- Rear half of a colour sensor's housing. It hangs the sensor on a moving carriage and takes the lead's plug from above.
- Datum: optical axis; z up from the sensor's front face.
- Front half: ends at z = 22 mm, 23.2 x 22.0 mm outside, with a raised panel on each x side, 14 mm wide and 0.6 mm proud, and a locating tongue 21.8 x 20.6 x 0.8 mm. The joint is permanent.
- Board: 20 x 18.6 mm, top at z = 26.5. On it a socket, 13.2 mm in x, 12.4 mm in y, centred at y = -3, mouth at z = 42.5. The plug and its release tab need 10.8 x 11.4 mm.
- Carriage: a beam whose near face is at y = 11.1. Its holes are at x = -8, 0 and 8, z = 49. Snap pins, 4.96 mm, come through the first two and a 4.7 mm cross axle through the third. The pins' grip length suits an 8 mm layer centred on y = 7.
- Load: 30 N from the plug; quick starts and stops.
- 20,000 a year.

I mould it in ABS as a cup that welds to the front half. The rim has a step for the tongue with 0.05 mm of play a side. The weld is ultrasonic, and between flat faces alone it couldn't be relied on to hold. So the step's floor has a ridge all round as an energy director, 0.35 mm high, 0.4 mm wide at its root and 0.04 mm at its tip. Of that height 0.05 mm bridges the gap above the tongue and 0.3 mm melts down.

The sensor hangs from a lug with two pin holes and a cross hole along y, at z = 49. Three fixings in a row keep it from turning about any one of them. The lug could start at the roof, but then its outer face would form an undercut below it. I let it run up from the joint at z = 22 instead, so the outside draws in one direction. It's 8.1 mm thick at its root and about 7.5 mm at the holes, and stays just clear of the beam. Two side cores form the holes.

The roof is 1.5 mm thick and lies directly over the socket's mouth, so it takes the pull when the plug is drawn. Its window is 10.8 x 11.4 mm, with a collar 1.5 mm high round it. The roof's two side edges slope off at 45°.

CAD program (CadQuery, mm):

```python
"""Sensor top."""

import math
import cadquery as cq

PITCH = 8
BEAM_WIDTH, BEAM_THICK = 7.4, 7.8
HOLE, RECESS, RECESS_DEPTH = 4.9, 6.2, 0.8  # the kit's pin hole, with a recess for the pin's collar or beads
LAND = 2  # straight middle of a hole; the rest flares for draft and lead-in
DRAFT = 0.6
CROSS, CROSS_RIB = 4.62, 1.84  # a cross hole grips the axle's four tips
WALL = 1.5
PORT_WINDOW = (10.8, 11.4)
SENSOR_HALF, SENSOR_HEIGHT, SENSOR_SEAM = (11.6, 11), 44, 22
SENSOR_LUG = (7, 49)  # y and z of its row of holes
SENSOR_SOCKET_Y = -3
SENSOR_SHOULDER, SENSOR_COLLAR = 3, 1.5  # the slopes beside its socket, and the rim round it


def rectangle(wide, high, radius):
    sketch = cq.Sketch().rect(wide, high)
    return sketch.vertices().fillet(radius).reset() if radius else sketch


def prism(origin, wide, high, radius, amount, taper):
    """A drafted rectangle, sharp or rounded, that stands on a level plane."""
    less = abs(amount) * math.tan(math.radians(taper))
    start = rectangle(wide, high, radius)
    end = rectangle(wide - 2 * less, high - 2 * less, radius and radius - less)
    return (
        cq.Workplane("XY", origin=origin)
        .placeSketch(start, end.moved(cq.Location(cq.Vector(0, 0, amount))))
        .loft(ruled=True)
    )


def pin_hole(out=4):
    """A pin hole along y."""
    floor = BEAM_THICK / 2 - RECESS_DEPTH
    half = [(HOLE / 2, LAND / 2), (HOLE / 2 + 0.03, floor), (RECESS / 2 - 0.02, floor), (RECESS / 2, out), (0, out)]
    profile = [(r, -y) for r, y in half[::-1]] + half
    return cq.Workplane("XY").polyline(profile).close().revolve(360, (0, 0, 0), (0, 1, 0))


def cross_section(workplane, across, rib):
    """Draws a cross with round tips."""
    a, b = across / 2, rib / 2
    c = math.sqrt(a**2 - b**2)
    return (
        workplane.moveTo(c, -b)
        .threePointArc((a, 0), (c, b))
        .lineTo(b, b)
        .lineTo(b, c)
        .threePointArc((0, a), (-b, c))
        .lineTo(-b, b)
        .lineTo(-c, b)
        .threePointArc((-a, 0), (-c, -b))
        .lineTo(-b, -b)
        .lineTo(-b, -c)
        .threePointArc((0, -a), (b, -c))
        .lineTo(b, -b)
        .close()
    )


def cross_hole(out=4):
    """A cross hole along y."""
    length = out - LAND / 2
    more = 2 * length * math.tan(math.radians(0.8))
    land = cross_section(cq.Workplane("XZ", origin=(0, LAND / 2, 0)), CROSS, CROSS_RIB).extrude(LAND)
    flare = cross_section(cq.Workplane("XZ", origin=(0, -LAND / 2, 0)), CROSS, CROSS_RIB)
    flare = cross_section(flare.workplane(offset=length), CROSS + more, CROSS_RIB + more).loft(ruled=True)
    return land.union(flare).union(flare.mirror("XZ"))


def tapered_box(half_x, half_y, radius, start, end):
    """A rounded box that has those sizes at z = start, and draft toward z = end."""
    return (
        cq.Workplane("XY", origin=(0, 0, start))
        .placeSketch(rectangle(2 * half_x, 2 * half_y, radius))
        .extrude(end - start, taper=DRAFT)
    )


def sensor_cup(end):
    """The shell from the seam to the top, with the raised panels on its sides."""
    return (
        tapered_box(*SENSOR_HALF, 2, SENSOR_SEAM, end)
        .faces(">Z")
        .edges()
        .chamfer(1)
        .cut(sensor_shoulders(0))
        .union(tapered_box(SENSOR_HALF[0] + 0.6, SENSOR_HALF[1] - 4, 0.5, SENSOR_SEAM, end - 4))
    )


def sensor_shoulders(lower):
    """What the two slopes take off the top's edges, or off the room that much lower."""
    x, z = SENSOR_HALF[0] - SENSOR_SHOULDER, SENSOR_HEIGHT - lower
    return (
        cq.Workplane("XZ")
        .polyline([(x - 1, z + 1), (x + 4, z - 4), (x + 4, z + 1)])
        .close()
        .polyline([(-x + 1, z + 1), (-x - 4, z - 4), (-x - 4, z + 1)])
        .close()
        .extrude(SENSOR_HALF[1] + 1, both=True)
    )


def sensor_room(end):
    room = tapered_box(SENSOR_HALF[0] - 1.3, SENSOR_HALF[1] - 1.3, 0.8, SENSOR_SEAM, end)
    return room.cut(sensor_shoulders(2))


def sensor_tongue(play=0.0):
    """Sets the two cups to each other for the weld."""
    return prism((0, 0, SENSOR_SEAM), 2 * (SENSOR_HALF[0] - 0.7 + play), 2 * (SENSOR_HALF[1] - 0.7 + play), 1.4, 0.8 + play, 2)


RIDGE_ROOT, RIDGE_HEIGHT = 0.4, 0.35


def weld_ridge():
    """The energy director: it stands on the step's floor, over the middle of the tongue, and melts down in the weld."""
    floor, half = (0, 0, SENSOR_SEAM + 0.85), RIDGE_ROOT / 2
    outer, inner = (
        prism(floor, 2 * (SENSOR_HALF[0] - 1 + side * half), 2 * (SENSOR_HALF[1] - 1 + side * half), 1.1 + side * half, -RIDGE_HEIGHT, side * 27)
        for side in (1, -1)
    )
    return outer.cut(inner)


SENSOR_LUG_HOLES = [(x, *SENSOR_LUG) for x in (-PITCH, 0, PITCH)]


def make_sensor_top():
    # the lug rises from the seam, so that the cavity draws
    lug = (
        cq.Workplane("XY", origin=(0, SENSOR_LUG[0], SENSOR_SEAM))
        .placeSketch(rectangle(2 * SENSOR_HALF[0] + 1.4, 8.1, 0.6))
        .extrude(SENSOR_LUG[1] + BEAM_WIDTH / 2 - SENSOR_SEAM, taper=DRAFT)
    )
    collar = prism((0, SENSOR_SOCKET_Y, SENSOR_HEIGHT - 1), PORT_WINDOW[0] + 2.6, PORT_WINDOW[1] + 2.6, 1, SENSOR_COLLAR + 1, 2)
    window = prism((0, SENSOR_SOCKET_Y, SENSOR_HEIGHT - WALL), *PORT_WINDOW, 0, WALL + SENSOR_COLLAR, -2)
    top = (
        sensor_cup(SENSOR_HEIGHT)
        .union(lug)
        .union(collar)
        .cut(sensor_room(SENSOR_HEIGHT - WALL))
        .cut(sensor_tongue(0.05))
        .union(weld_ridge())
        .cut(window)
    )
    for place in SENSOR_LUG_HOLES[:2]:
        top = top.cut(pin_hole().translate(place))
    return top.cut(cross_hole().translate(SENSOR_LUG_HOLES[2]))


result = make_sensor_top()
```
